- Seals a small plastic cover on the calf of a prosthetic leg. The cover is taken off for service and must seal again.
- Measured from the cover's centre: the cover is a disc of 19.5 mm radius with an ear of 5.5 mm radius at 22.5 mm above and below, joined by tangents.
- Its rim bears on the gasket between radius 17.3 and 19.5 mm.
- The frame below is a flat pad with a round window 32 mm across, which must stay open.
- An M3 screw passes through each ear's centre.
- The cover's underside has a small moulding mark 26.5 mm from the centre, at one end only.
- Immersion to 1 m, sweat, -10 to 60 °C.
- 3,000 a year.

Two small screws have to close the whole joint, so the gasket must be soft. Silicone strip, 0.8 mm thick, stays soft at -10 °C and recovers when the cover has been off. A flat outline needs no mould; a steel-rule die cuts it.

The outline follows the cover, and a 32 mm hole matches the window. That leaves a ring 3.5 mm wide, wider than the cover's 2.2 mm rim, so the rim always lands on rubber.

Both ends are cut straight, 50.6 mm apart. Each then stops 25.3 mm from the centre, short of the moulding mark, which would otherwise lift the cover at that end. Trimming both ends lets the gasket go in either way round. The 3.4 mm screw holes keep 1.1 mm of rubber outside them and hold the gasket in place.

CAD program (build123d, mm):

```python
"""Cover gasket."""

import math
from build123d import *

CHARGER_R = 19.5
CHARGER_EAR_R = 5.5
CHARGER_SCREW = 22.5
WINDOW_D = 32
GASKET_T = 0.8
GASKET_L = 50.6  # it ends short of the cover's gate mark
CLEARANCE = {2: 2.2, 3: 3.4, 5: 5.5, 6: 6.6}
FAR = 70  # wider than the gasket


def charger_outline(grow=0):
    """A disc with two ears, joined by tangents."""
    r, ear = CHARGER_R + grow, CHARGER_EAR_R + grow
    rise = (r - ear) / CHARGER_SCREW
    run = math.sqrt(1 - rise**2)
    with BuildSketch(mode=Mode.PRIVATE) as outline:
        with BuildLine():
            for s in (1, -1):
                ThreePointArc((s * r * run, -r * rise), (s * r, 0), (s * r * run, r * rise))
                ThreePointArc((ear * run, s * (CHARGER_SCREW + ear * rise)), (0, s * (CHARGER_SCREW + ear)), (-ear * run, s * (CHARGER_SCREW + ear * rise)))
                for t in (1, -1):
                    Line((t * r * run, s * r * rise), (t * ear * run, s * (CHARGER_SCREW + ear * rise)))
        make_face()
    return outline.sketch


CHARGER_SCREWS = [(0, CHARGER_SCREW), (0, -CHARGER_SCREW)]

with BuildPart() as gasket:
    with BuildSketch():
        add(charger_outline())
        Rectangle(FAR, GASKET_L, mode=Mode.INTERSECT)
    extrude(amount=GASKET_T)
    Hole(WINDOW_D / 2)
    with Locations(*CHARGER_SCREWS):
        Hole(CLEARANCE[3] / 2)

result = gasket.part
```
